This piece carries a whole robot arm. From the mounting face (z = 0):

- Below: four M8 screws on a 170 circle at 45°, 135° and so on, and two 8 mm pins on the same circle at 22.5° and 202.5°. The screws are tightened from above.
- Above: the first joint, 151 across, rests at z = 94.7 on a shoulder 142.4 across. Under it hangs a spigot, 132.95 across and 13 long. It has 20 radial M4 threads, 6.65 below the shoulder, the first at 9°, and a 4 mm dowel standing out at 0°, 3.5 below the shoulder.
- A rubber band, 2 thick and 11 wide, covers the screws flush with the joint.
- At 90°, z = 13, a panel socket with an M16 x 1.5 thread and a 19 mm hexagon. Its wires rise inside.

A hard catch brings 640 Nm of tilt. Splashes occur. 150 a year.

The piece is round apart from its holes, so I turn it from thick 6061 tube and finish it on the mill. It starts 190 mm across, enough to surround the 170 circle, and narrows to the joint's 151 mm.

The neck is 147 mm outside and 133 mm inside, which leaves room for the band. At 640 Nm it sees 640,000 / 102,900 mm³ = 6 MPa, and about 9 MPa between the screw holes, which take up to a third of the ring. Its countersunk holes lie 6.75 mm below the mouth, 0.1 mm lower than the threads, so the screws pull the shoulder tight. A slot takes the dowel and fixes the angle.

The skirt is 24 mm high. Flared pockets over the M8 screws let a key in from above, and 7 mm of wall remains behind them. One pin has a round hole, the other a slot, so small errors in their spacing don't matter. The 140 mm hollow leaves room for wires and gives the socket a 25 mm wall.

Bare metal joints would let splashes into that hollow, and the dowel's slot lies open for 2.3 mm outside the joint's shoulder. So liquid gasket, a neutral-curing silicone that spares the socket's contacts, seals both ends all round: a 2 mm bead on the mounting face, between the hollow and the screw holes, and a 1.5 mm bead in the neck, on the 1.5 mm wide ledge 13.5 mm below its mouth. The spigot's end stops 0.5 mm above that ledge and squeezes the bead flat, below both the slot and the screw holes. The radial screws are set in thread locker, which seals their threads where they run through the spigot. All screws are tightened while the gasket is wet, so the faces still seat metal to metal.

The part in CadQuery (millimetres):

```python
"""Arm foot."""

from math import cos, radians, sin, tan
import cadquery as cq

CLEAR = {4: 4.5, 8: 8.5}
SINK = {8: 14}
FLAT_HEAD, UNDER_FLUSH = {4: (7.5, 3.9)}, 0.2
DOWEL_PLAY, DOWEL_SLOT_H, DOWEL_SLOT_R = 1, 11, {4: 1.8, 6: 2.5, 8: 3}  # a dowel's slot: room at each end, depth, and corners by the dowel's size
LEAD_IN = 0.5
SLIP = 0.01
SHOULDER_H = 180.7
BASE_D, BASE_SKIRT, BASE_CIRCLE, BASE_ROOM, BASE_PIN_A, BASE_SOCKET_Z = 190, 24, 170, 70, 22.5, 13
SCALLOP_R = 8
GAP = 0.5
BAND_T = 2
SEAM_PIN = (4, 10)
SEAM_SLOT = 6

# The large joint module, which stands on the foot
LARGE_R, LARGE_SEAT, LARGE_BAND, NECK_WALL = 75.5, 86, 11, 7
RADIAL_M, RADIAL_COUNT = 4, 20
NECK = LARGE_R - BAND_T
BORE = NECK - NECK_WALL
SPIGOT = LARGE_BAND + 2
SCREW_DEPTH = LARGE_BAND - FLAT_HEAD[RADIAL_M][0] / 2 - 0.5
BASE_H = SHOULDER_H - LARGE_SEAT
SHOULDER_Z = BASE_H - LARGE_BAND
LEDGE_Z = BASE_H - SPIGOT - GAP


def turned(body, angle):
    return body.rotate((0, 0, 0), (0, 0, 1), angle)


def dowel_slot(d, r, angle=0):
    """Where a pilot or a first dowel locates a piece, the dowel that clocks it stands in a slot along the line between them"""
    slot = (
        cq.Workplane("XY")
        .center(r, 0)
        .rect(d + 2 * DOWEL_PLAY, d + 2 * SLIP)
        .extrude(DOWEL_SLOT_H)
        .edges("|Z")
        .fillet(DOWEL_SLOT_R[d])
    )
    return turned(slot, angle)


def neck_screw(angle):
    """A countersunk hole through the neck; the band hides it"""
    head = FLAT_HEAD[RADIAL_M][0] / 2 + UNDER_FLUSH
    clear = CLEAR[RADIAL_M] / 2
    screw = (
        cq.Workplane("XZ", origin=(0, 0, BASE_H - SCREW_DEPTH))
        .polyline([
            (NECK + 1, 0),
            (NECK + 1, head + 1),
            (NECK - head + clear, clear),
            (BORE - 1, clear),
            (BORE - 1, 0),
        ])
        .close()
        .revolve(360, (0, 0, 0), (1, 0, 0))
    )
    return turned(screw, angle)


def neck_slot():
    """It takes the spigot's dowel, so that the seam goes together one way only"""
    return (
        cq.Workplane("XY", origin=(0, 0, BASE_H - SEAM_SLOT))
        .center((BORE + NECK) / 2, 0)
        .rect(NECK_WALL + 6, SEAM_PIN[0] + 2 * SLIP)
        .extrude(SEAM_SLOT)
    )


def scallop(angle):
    """The flared pocket over a foot bolt."""
    middle, flare, reach = BASE_CIRCLE / 2, radians(40), 40
    back = middle - SCALLOP_R / sin(flare)
    u, v = middle - SCALLOP_R * sin(flare), SCALLOP_R * cos(flare)
    pocket = (
        cq.Workplane("XY", origin=(0, 0, BASE_SKIRT))
        .moveTo(u, -v)
        .threePointArc((middle - SCALLOP_R, 0), (u, v))
        .lineTo(back + reach, reach * tan(flare))
        .lineTo(back + reach, -reach * tan(flare))
        .close()
        .extrude(BASE_H)
    )
    return turned(pocket, angle)


# Liquid gasket seals the mounting face inside its screws, and the ledge at the floor of the neck's bore, where the spigot leaves it GAP
BASE_PROFILE = [
    (BASE_ROOM, 1),
    (BASE_ROOM + 1, 0),
    (BASE_D / 2 - 1, 0),
    (BASE_D / 2, 1),
    (BASE_D / 2, BASE_SKIRT),
    (LARGE_R, SHOULDER_Z - 3),
    (LARGE_R, SHOULDER_Z),
    (NECK, SHOULDER_Z),
    (NECK, BASE_H),
    (BORE + LEAD_IN, BASE_H),
    (BORE, BASE_H - LEAD_IN),
    (BORE, LEDGE_Z),
    (BORE - 1.5, LEDGE_Z),
    (BORE - 1.5, 72),
    (BASE_ROOM, 55),
]

foot = (
    cq.Workplane("XZ")
    .polyline(BASE_PROFILE)
    .close()
    .revolve(360, (0, 0, 0), (0, 1, 0))
    .edges("%CIRCLE")
    .filter(lambda e: min(abs(e.Center().z - z) for z in (BASE_SKIRT, SHOULDER_Z - 3)) < 1e-3)
    .fillet(10)
)

for angle in range(45, 360, 90):
    foot = foot.cut(scallop(angle))
foot = foot.cut(neck_slot())
foot = foot.cut(dowel_slot(8, BASE_CIRCLE / 2, BASE_PIN_A + 180))

# Foot bolts
foot = (
    foot.copyWorkplane(cq.Workplane("XY", origin=(0, 0, BASE_SKIRT)))
    .polarArray(BASE_CIRCLE / 2, 45, 360, 4)
    .cboreHole(CLEAR[8], SINK[8], 9)
)

# Reamed dowel hole and its pilot
for d, depth in ((8, 10), (7.8, 11)):
    hole = cq.Workplane("XY").center(BASE_CIRCLE / 2, 0).circle(d / 2).extrude(depth)
    foot = foot.cut(turned(hole, BASE_PIN_A))

# Blind hole in the skirt
foot = foot.cut(cq.Workplane("YZ", origin=(-BASE_D / 2, 0, 11)).circle(13 / 2).extrude(14))

# Threaded socket and its spot face
for d, depth in ((16, BASE_D / 2 - BASE_ROOM + 1), (23, 2)):
    foot = foot.cut(cq.Workplane("XZ", origin=(0, BASE_D / 2, BASE_SOCKET_Z)).circle(d / 2).extrude(depth))

for k in range(RADIAL_COUNT):
    foot = foot.cut(neck_screw((k + 0.5) * 360 / RADIAL_COUNT))

result = foot
```
